The end of a drone's wing has to be closed, and a navigation light fixed to it. The wing's two 1 mm skins end 2 mm short of the tip's outer face and keep a constant section over their last 12 mm: 345 chord, 22 thick at most, thinning to 2.2 at the trailing edge. The lower skin is glued on; the upper is held by four 2.2 mm tapping screws at 40, 135, 210 and 280 mm from the leading edge. The light sits on the outer face, centred 112 mm from the leading edge and 3 above the chord line, with two 2.2 mm tapping screws 66 apart that reach 6 mm in, and its lead passes through the middle. It is exposed to knocks, and 120 are needed a year.

The piece must hold small tapping screws from two directions and stand a knock, which ABS does without inserts. At 120 a year I rout it from 12 mm sheet and need no mould.

Twelve millimetres gives the skins a land of 10 mm and leaves 2 mm standing proud, so the plate takes the knocks and not the skins' edges. It is also deeper than the 6 mm that the light's screws reach.

The outline follows the inside of the skins with a 0.05 mm glue gap. It stops 16 mm ahead of the trailing edge, where it is already only about 1.7 mm thick; further aft it would be a feather edge that breaks in handling. So the plate alone does not quite close the wing: behind it a slit stays open between the skins, 16 mm long and 1.8 mm high, tapering to 0.2. I fill it with a bead of alkoxy-cure silicone, which does not craze the skins' polycarbonate. It is pressed in from the end once the upper skin is screwed down, and wiped flush with the skins' ends. All screw holes are 1.7 mm pilots, drilled in a jig, and a 9 mm hole passes the light's lead.

CAD program (CadQuery, mm):

```python
"""Tip plate."""

import math
import cadquery as cq

BOND = 0.05
PILOT = {2.2: 1.7}  # for tapping screws
CHORD, EDGE, SKIN = 345, 1.1, 1.0
TIP_FLANKS = {1: [(4, 35), (35, 13), (240, 5.5), (740, 0), (780, -4.8)], -1: [(4, 15), (40, 3), (600, -0.9)]}
TIP_PLATE_THICK, TIP_SCREWS_X = 12, (40, 135, 210, 280)
LIGHT_AT = (112, 3)
LIGHT_SCREWS = 66
TIP_SCREW_DEPTH = 7


def sin(a):
    return math.sin(math.radians(a))


def cos(a):
    return math.cos(math.radians(a))


def flank(side):
    """One side of the section from the nose: its arcs as (centre x, centre height, radius, first heading, last heading), then the start and slope of its straight tail."""
    x, z, heading, arcs = 0, 0, 90, []
    for r, to in TIP_FLANKS[side]:
        cx, cz = x + r * sin(heading), z - r * cos(heading)
        arcs.append((cx, cz, r, heading, to))
        x, z, heading = cx - r * sin(to), cz + r * cos(to), to
    return arcs, (x, z), (EDGE - z) / (CHORD - x)


def flank_points(side, wall, end):
    """The arcs of one side, wall inside its face, as three points each, and the end of its tail at x = end."""
    arcs, _, slope = flank(side)
    runs = [
        [(cx - (r - wall) * sin(a), side * (cz + (r - wall) * cos(a))) for a in (heading, (heading + to) / 2, to)]
        for cx, cz, r, heading, to in arcs
    ]
    x, z = runs[-1][-1]
    return runs, (end, z + side * (end - x) * slope)


def wing_face(x):
    """The height of the wing's upper face at x, and its heading there."""
    arcs, (tail_x, tail_z), slope = flank(1)
    if x > tail_x:
        return tail_z + (x - tail_x) * slope, math.degrees(math.atan(slope))
    cx, cz, r = next((cx, cz, r) for cx, cz, r, _, to in arcs if x <= cx - r * sin(to))
    heading = math.degrees(math.asin((cx - x) / r))
    return cz + r * cos(heading), heading


# a bead of silicone closes the last 16 between the skins
upper, upper_end = flank_points(1, SKIN + BOND, CHORD - 16)
lower, lower_end = flank_points(-1, SKIN + BOND, CHORD - 16)

outline = cq.Workplane("XZ").moveTo(*upper[0][0])
for _, middle, end in upper:
    outline = outline.threePointArc(middle, end)
outline = outline.lineTo(*upper_end).lineTo(*lower_end).lineTo(*lower[-1][-1])
for start, middle, _ in reversed(lower):
    outline = outline.threePointArc(middle, start)
plate = outline.close().extrude(TIP_PLATE_THICK / 2, both=True)

light_hole = cq.Workplane("XZ").center(*LIGHT_AT).circle(9 / 2).extrude(TIP_PLATE_THICK, both=True)
light_pilots = (
    cq.Workplane("XZ")
    .center(*LIGHT_AT)
    .pushPoints([(-LIGHT_SCREWS / 2, 0), (LIGHT_SCREWS / 2, 0)])
    .circle(PILOT[2.2] / 2)
    .extrude(TIP_PLATE_THICK, both=True)
)
plate = plate.cut(light_hole).cut(light_pilots)

for x in TIP_SCREWS_X:
    z, heading = wing_face(x)
    inward = cq.Plane(origin=(x, 0, z), xDir=(0, 1, 0), normal=(sin(heading), 0, -cos(heading)))
    plate = plate.cut(cq.Workplane(inward).circle(PILOT[2.2] / 2).extrude(SKIN + TIP_SCREW_DEPTH))

result = plate
```
